This lid closes the gas chamber of a vacuum gauge and carries the ceramic measuring cell, about 45 g, on a small nipple. With the chamber's rim as datum, the rim is a ring 28 mm outside and 26 mm inside, and a flat baffle lies 0.9 mm below it, past which gas must reach the nipple; the nipple stands on the axis, with a 7 mm shoulder on the lid's outside and a foot 5.95 mm in diameter and 1.5 mm long that is welded from the gas side. The joints must be helium tight and free of crevices at 100 °C in corrosive gas, with 2.6 bar absolute inside and 1 bar outside, and 3,000 are needed a year.

A flat disc would leave gas only 0.9 mm above the baffle and put the weld at a thick corner. I give the lid a lip 1.5 mm long with the rim's own section, 28 × 26 mm. The two 1 mm walls meet edge to edge and can be welded right through, which leaves no crevice, and the gas space grows to 2.4 mm.

The disc is 1.5 mm thick, so the nipple's foot ends flush where it is welded. Pressure asks far less: 1.6 bar across a 26 mm span gives 0.75 × 0.16 × (13/1.5)² = 9 MPa. The central hole is 6 mm, 0.05 mm over the foot.

The material is 316L, for the gas and for welding to a steel chamber. Lip, recess and hole are turned in one chucking, which keeps the nipple concentric with the weld.

CAD program (FreeCAD, mm):

```python
"""Chamber lid. z = 0 is the disc's inside face and z points outward, to the cell; the chamber's rim lies at z = -1.5."""

import FreeCAD as App
import Part
from FreeCAD import Vector

CHAMBER_D = 28
LEDGE_D = 26
LID_T, LIP_L = 1.5, 1.5  # the lid's lip butts on the chamber's wall and is welded right through, which leaves no crevice
NIPPLE_FOOT_D = 6

bottom = Vector(0, 0, -LIP_L)

lid = Part.makeCylinder(CHAMBER_D / 2, LID_T + LIP_L, bottom)
lid = lid.cut(Part.makeCylinder(LEDGE_D / 2, LIP_L, bottom))
lid = lid.cut(Part.makeCylinder(NIPPLE_FOOT_D / 2, LID_T + LIP_L, bottom))

result = lid
Part.show(result)
```
